- Job: the only straight guide for a sliding carriage on a casing-tensioning machine.
- Datum: inner face of the left end plate, x = 0.
- Left support: a seat 20 mm in diameter and 3 mm deep, so its floor is at x = -3. Behind it are 17 mm of plate with a 13.5 mm hole on the same axis.
- Right support: a plate from x = 400 to 407.5 with a 20 mm through bore. Behind it are 10.7 mm of plate with a 13.5 mm hole.
- The carriage runs on two acetal bushes, 20.06 mm bore and 30 mm long, with centres 65 mm apart. Together they travel from x = 50 to x = 345.
- Load: a couple of 38 Nm, as 590 N up on one bush and 590 N down on the other.
- Washed daily in a food room.
- 150 a year.

The rod must locate in both supports, stay straight under the couple and run smoothly in plastic.

I make it 19.95 mm in diameter. That slips into the 20 mm seats and leaves 0.11 mm in the bushes. The couple can't bend it with more than 38,400 Nmm, and 38,400 / 780 mm³ is 49 MPa, low for 304 stainless. Acetal bushes don't need a hardened shaft, so plain stainless bar will do and stands the washing.

The length is 410.5 mm, from the floor of the left seat to the far face of the right-hand plate. Each end has an M12 thread 28 mm deep, so one bolt through each 13.5 mm hole draws the rod against its support. Chamfers of 0.5 mm help it into the seats and bushes.

Bright bar is faced, drilled and tapped on the lathe, then ground centreless over its whole length and polished.

CAD program (OpenSCAD, mm):

```openscad
// Guide rod, drawn along z: z is the brief's x, and z = 0 is the rod's left end, at x = -3.

$fn = 96;

PITCH = 1.75;  // M12
LEAD = 0.5;  // lead-in chamfer
GUIDE_D = 19.95;
GUIDE_RECESS = 3;
GUIDE_THREAD = 28;
HEAD_X = 400;
SIDE_T = 7.5;
GUIDE_L = GUIDE_RECESS + HEAD_X + SIDE_T;
eps = 0.01;

// A tapped hole down from z = 0, with its tap drill three pitches deeper.
module tapped(size, depth) {
    translate([0, 0, -depth])
        cylinder(d = size, h = depth + eps);
    translate([0, 0, -depth - 3 * PITCH])
        cylinder(d = size - PITCH, h = depth + 3 * PITCH + eps);
}

module rod() {
    r = GUIDE_D / 2;
    rotate_extrude()
        polygon([
            [0, 0],
            [r - LEAD, 0],
            [r, LEAD],
            [r, GUIDE_L - LEAD],
            [r - LEAD, GUIDE_L],
            [0, GUIDE_L]
        ]);
}

difference() {
    rod();
    rotate([180, 0, 0])
        tapped(12, GUIDE_THREAD);
    translate([0, 0, GUIDE_L])
        tapped(12, GUIDE_THREAD);
}
```
